- Top cover over a pool cleaner's debris basket, opened after every run. 20,000 a year; sun and chlorine.
- Datum: x from the middle, y rearward, z above the floor.
- It continues the styled skin: crown z 162 at the nose (y −182), 210 at the rear edge (y 22). Side trims bound it at x ±98 (y −186), ±124 (y −105), ±143 (y 34).
- Hinges: 3 mm pins at y −176, z 149, centred on x ±68; bracket slots 4.7 wide, 4.35 each side of centre. Swing 0 to 100°.
- Open, it stops on an edge of the body 5 ahead of the hinge line and 7 below it; a user may push its edge with 30 N.
- Latch: 106 wide, front at y −17; 5 mm trunnions at y 0, z 196, out to x ±59, open above. Its carrier takes 3.5 screws at (±69, −4), face z 185.
- Basket cover, top z 162, is held down near (±84, −67).
- A sensor, 40 wide, looks out under the nose through a notch in the body, 32 wide.

The lid has to look like skin and work as a hinge, a latch mount and a hold-down, so one ASA moulding with a 3 mm wall carries it all.

- Two lugs per hinge, about 4 mm wide, enter the bracket slots. Gussets run back from them into the skin, and the bores are 3.25 mm for free turning. The gussets are 1.6 to 2.0 mm thick where they meet the 3 mm skin; nearly as wide as the lugs, they would be 3.0 to 3.4 mm there, and leave sink marks along the top. The lugs' own short roots, almost 4 mm thick, may still show at the nose.
- The gap to the trims is 0.5 mm. Beside the hinges the edge is cut back another 1.4 mm, so the corners clear the trims as they swing.
- Two bosses end at z 185 for the carrier. Short ribs stop 0.2 mm above the trunnions and keep them in their seats.
- Cross-shaped posts, with webs about 2 mm thick at the root, reach down to z 162 and hold the basket cover. Crosses avoid the sink marks of solid posts.
- A notch in the front lip clears the sensor's view.

The weak spot is the open stop. The lip's face lies 6 mm from the hinge line, so the stop's lever is only √(5² + 7² − 6²) = 6.2 mm, and 30 N × 198 / 6.2 is about 960 N on the lip, which may dent it.

CAD program (FreeCAD, mm):

```python
"""Lid."""

import math
import FreeCAD as App
import Part
from FreeCAD import Vector

SIDES = (1, -1)
DRAFT = 1
WALL = 3
PILOT = {2.9: 2.3, 3.5: 2.8, 4.2: 3.3}  # cored holes for thread-forming screws
BOSS = {2.9: 5.8, 3.5: 7, 4.2: 8.4}
XY = App.Placement()
YZ = App.Placement(Vector(), App.Rotation(Vector(1, 1, 1), 120))  # x along Y, y along Z, normal +X


def both(points):
    """Each point and its twin on the left."""
    return [(s * x, *rest) for x, *rest in points for s in SIDES]


def twinned(half):
    """A whole outline from its right half."""
    return [*half, *[(-x, *rest) for x, *rest in reversed(half)]]


SPLIT_Z = 104  # the height at which each station's second figure gives the skin's half width
INTAKE_Y = -67
STATIONS = [
    (-190, 129, (102, 146), (88, 157), 159, (53, 51, -0.6)),
    (-150, 147, (124, 152), (98, 173), 176, (58.5, 55, 2.2)),
    (-105, 156, (141, 157), (105, 187), 190, (66, 57, 6.5)),
    (-56, 159, (151, 161), (107, 198), 201, (69, 58.5, 8)),
    (-10, 159.4, (155.5, 164), (107, 204), 207, (67, 59, 6)),
    (33, 159.4, (157, 165), (107, 208), 211, (61, 57, 1)),
    (60, 159.4, (157, 165), (107, 209), 212, (59, 56, 0.3)),
]
SEAM = [(98, -186), (100.5, -172), (110.5, -150), (124, -105), (134, -56), (139.5, -10), (143, 34)]  # between lid and trim, in plan
LID_FRONT = -182
LID_REAR = 22
GAP = 0.5
HINGE_AT, HINGE_X, HINGE_PIN, LUG, LUG_PITCH = (-176, 149), 68, (3, 20), 3.8, 4.35  # each hinge has two lugs on the lid and three on its bracket
LID_LUGS = [s * HINGE_X + k * LUG_PITCH for s in SIDES for k in SIDES]
NOTCH = 32
GUSSET = [(-173.5, 151), (-165.5, 157.4), (-124, 180), (-124, 190), (-173.5, 175)]
SLOTS, SLOT_PITCH, SLOT, SLOT_Y = 9, 9.6, (5, 10), -41
GILL_Y, GILLS, GILL_PITCH = -15, 3, 9
LATCH_X = 53
LATCH_FRONT = -17
LATCH_AT = (0, 196)
TRUNNION_D = 5
CARRIER_Z, CARRIER_SCREWS = 185, both([(69, -4)])
BASKET_TOP = 160
BASKET_WALL = 2
LID_POSTS = both([(84, INTAKE_Y)])


def shrunk(points, d):
    """A polygon of corners (x, y[, radius]) with every side moved in by d."""
    turn = math.copysign(1, sum(a[0] * b[1] - b[0] * a[1] for a, b in zip(points, [*points[1:], points[0]])))
    out = []
    for k, p in enumerate(points):
        here = Vector(*p[:2])
        u = (here - Vector(*points[k - 1][:2])).normalize()
        v = (Vector(*points[(k + 1) % len(points)][:2]) - here).normalize()
        q = here + Vector(-u.y - v.y, u.x + v.x) * (turn * d / (1 + u.dot(v)))
        radius = max(p[2] - d * turn * math.copysign(1, u.cross(v).z), 0.3) if len(p) > 2 else None
        out.append((q.x, q.y, radius) if radius else (q.x, q.y))
    return out


def contour(points, z=0):
    """The closed outline through corners (x, y[, radius])."""
    corners = []
    for k, p in enumerate(points):
        here = Vector(p[0], p[1], z)
        if len(p) > 2:
            u, v = ((Vector(q[0], q[1], z) - here).normalize() for q in (points[k - 1], points[(k + 1) % len(points)]))
            half = math.acos(max(u.dot(v), -1)) / 2
            middle = (u + v).normalize()
            corners.append([here + u * (p[2] / math.tan(half)), here + middle * (p[2] / math.sin(half) - p[2]), here + v * (p[2] / math.tan(half))])
        else:
            corners.append([here])
    edges = []
    for this, following in zip(corners, [*corners[1:], corners[0]]):
        if len(this) > 1:
            edges.append(Part.Arc(*this).toShape())
        if (this[-1] - following[0]).Length > 1e-6:
            edges.append(Part.makeLine(this[-1], following[0]))
    return Part.Wire(edges)


def oblong(x0, x1, y0, y1, radius=None):
    return [(x, y, radius) if radius else (x, y) for x, y in ((x0, y0), (x1, y0), (x1, y1), (x0, y1))]


def centred(width, depth, radius=None, at=(0, 0)):
    return oblong(at[0] - width / 2, at[0] + width / 2, at[1] - depth / 2, at[1] + depth / 2, radius)


def lean(height, draft=DRAFT):
    return abs(height) * math.tan(math.radians(draft))


def drafted(points, z0, z1, draft=DRAFT, plane=XY):
    """The outline at z0, extruded to z1 and narrowing by the draft."""
    if draft:
        solid = Part.makeLoft([contour(points, z0), contour(shrunk(points, lean(z1 - z0, draft)), z1)], True, True)
    else:
        solid = Part.Face(contour(points, z0)).extrude(Vector(0, 0, z1 - z0))
    solid.Placement = plane
    return solid


def rod(d, z0, z1, draft):
    """A round of diameter d at its tip z1, growing toward z0 by the draft."""
    way = math.copysign(1, z1 - z0)
    return Part.makeCone(d / 2 + lean(z1 - z0, draft), d / 2, abs(z1 - z0), Vector(0, 0, z0), Vector(0, 0, way))


def block(x0, x1, y0, y1, z0, z1):
    return Part.makeBox(x1 - x0, y1 - y0, z1 - z0, Vector(x0, y0, z0))


def pilot(screw, mouth, bottom):
    """The cored hole of a thread-forming screw, with its lead-in."""
    r, way = PILOT[screw] / 2, math.copysign(1, bottom - mouth)
    depth = abs(bottom - mouth)
    lead_in = Part.makeCone(r + 0.4, r, 0.4, Vector(0, 0, mouth), Vector(0, 0, way))
    core = Part.makeCone(r, r - lean(depth, 0.6), depth - 0.4, Vector(0, 0, mouth + 0.4 * way), Vector(0, 0, way))
    return lead_in.fuse(core)


def at_each(places, shape):
    return [shape.translated(Vector(*place)) for place in places]


def bowed(a, b, rise):
    way = (b - a).normalize()
    return (a + b) * 0.5 + Vector(way.z, 0, -way.x) * rise


def fore_skin(depth=0.0):
    """Flanks, shoulders and lid as one solid, taken this far under the outer face."""
    sections = []
    for y, foot, crease, shoulder, crown, (outer, inner, scoop) in STATIONS:
        height = lambda x: crown - (crown - shoulder[1]) * (x / shoulder[0]) ** 2
        slope = (foot - crease[0]) / (crease[1] - SPLIT_Z)
        half = [(foot + 8 * slope, SPLIT_Z - 8), crease, shoulder, (outer, height(outer)), (inner, height(inner) - scoop)]
        right = [Vector(x, y, z) for x, z in shrunk(twinned(half), depth)[:5]]
        rises = (3.5 * slope + 0.05, (right[2] - right[1]).Length / 45, 0.15, 0.05)
        arcs = [(a, bowed(a, b, rise), b) for a, b, rise in zip(right, right[1:], rises)]
        flip = lambda p: Vector(-p.x, y, p.z)
        arcs += [(right[4], Vector(0, y, crown - scoop - depth), flip(right[4])), *[[flip(p) for p in reversed(arc)] for arc in reversed(arcs)]]
        sections.append(Part.Wire([*(Part.Arc(*arc).toShape() for arc in arcs), Part.makeLine(flip(right[0]), right[0])]))
    return Part.makeLoft(sections, True, False, False, 8)


def spline(points):
    curve = Part.BSplineCurve()
    curve.interpolate(points)
    return curve.toShape()


def lid_plan(grow=0.0, rear=LID_REAR, relief=0.0):
    """The prism over the lid's outline; the relief near the hinge lets it swing past the trims."""
    right, left = ([Vector(s * (x + grow - relief * (y < -140)), y, 120) for x, y in SEAM] for s in SIDES)
    face = Part.Face(Part.Wire([spline(right), Part.makeLine(right[-1], left[-1]), spline(left), Part.makeLine(left[0], right[0])]))
    return face.extrude(Vector(0, 0, 110)).common(block(-160, 160, -200, rear, 100, 240))


def hinge_lug(x, z_root):
    """A lug round the hinge line, drafted from its root."""
    y, z = HINGE_AT
    way = math.copysign(1, z - z_root)
    nose = drafted([(y - 4, z_root), (y + 4, z_root), (y + 3.75, z + 3.8 * way, 3.6), (y - 3.75, z + 3.8 * way, 3.6)], x - LUG, x + LUG, 0, YZ)
    return nose.common(drafted(centred(LUG + 0.2, 14, at=(x, y)), z_root, z + 5 * way, 0.6))


def along_x(d, x0, x1, at):
    return Part.makeCylinder(d / 2, x1 - x0, Vector(x0, *at), Vector(1, 0, 0))


def make_lid():
    inside = fore_skin(WALL / 2)
    raised = fore_skin(-1.5)
    pads = []
    for s in SIDES:
        pad = raised.common(drafted(oblong(*sorted((s * 107.5, s * 152)), GILL_Y - 8, 40), 160, 215, 0))
        pads.append(pad.common(drafted([(GILL_Y - 1, 160), (GILL_Y + 2, 215), (45, 215), (45, 160)], -160, 160, 0, YZ)))
    lid = fore_skin().fuse(pads)
    lid = lid.cut(fore_skin(WALL))
    lid = lid.fuse(drafted(centred(190, 2.6, at=(0, LID_FRONT + 1.2)), 166, HINGE_AT[1] + 5, 0.6).common(inside))
    lid = lid.common(lid_plan(-GAP / 2, relief=1.4).common(block(-160, 160, LID_FRONT, 30, 140, 230)))

    # three gills in each shoulder, nine air slots, the latch's window, the notch over the sensor
    gills = [drafted(centred(15, 1.6, at=(s * 127, GILL_Y + GILL_PITCH * (k + 1))), 170, 215, -DRAFT) for s in SIDES for k in range(GILLS)]
    gill_floor = fore_skin(-0.4)
    lid = lid.cut([gill.cut(gill_floor) for gill in gills])
    slots = [((k - (SLOTS - 1) / 2) * SLOT_PITCH, SLOT_Y) for k in range(SLOTS)]
    lid = lid.cut(at_each(slots, drafted(centred(*SLOT, 1), 185, 205, 0)))
    lid = lid.cut(drafted(oblong(-LATCH_X - GAP, LATCH_X + GAP, LATCH_FRONT - GAP - 0.4, 40, 3.4), 190, 215, 0))
    lid = lid.cut(drafted(centred(NOTCH, 8, at=(0, LID_FRONT)), 150, 159.5, 5))

    # hinge lugs, bosses of the latch carrier, keepers of its trunnions, posts that hold the basket down
    lid = lid.fuse([hinge_lug(x, 168).common(inside) for x in LID_LUGS])
    gusset = drafted(GUSSET, -100, 100, 0, YZ)
    lid = lid.fuse([gusset.common(drafted(centred(2.2, 70, at=(x, -150)), 190, 150, 0.6)).common(inside) for x in LID_LUGS])  # thinner than the lugs, against sink marks
    lid = lid.cut([along_x(HINGE_PIN[0] + 0.25, x - LUG, x + LUG, HINGE_AT) for x in LID_LUGS])
    lid = lid.fuse([boss.common(inside) for boss in at_each(CARRIER_SCREWS, rod(BOSS[3.5], 210, CARRIER_Z, 0.6))])
    lid = lid.cut(at_each(CARRIER_SCREWS, pilot(3.5, CARRIER_Z, CARRIER_Z + 18)))
    lid = lid.fuse([drafted(centred(2, 12, at=(s * (LATCH_X + 3.5), LATCH_AT[0])), 210, LATCH_AT[1] + TRUNNION_D / 2 + 0.2).common(inside) for s in SIDES])
    cross = drafted(centred(2.2, 16), 205, BASKET_TOP + BASKET_WALL, 0.6).fuse(drafted(centred(16, 2.2), 205, BASKET_TOP + BASKET_WALL, 0.6)).removeSplitter()
    lid = lid.fuse([post.common(inside) for post in at_each(LID_POSTS, cross)])
    return lid.removeSplitter()


result = make_lid()
Part.show(result)
```
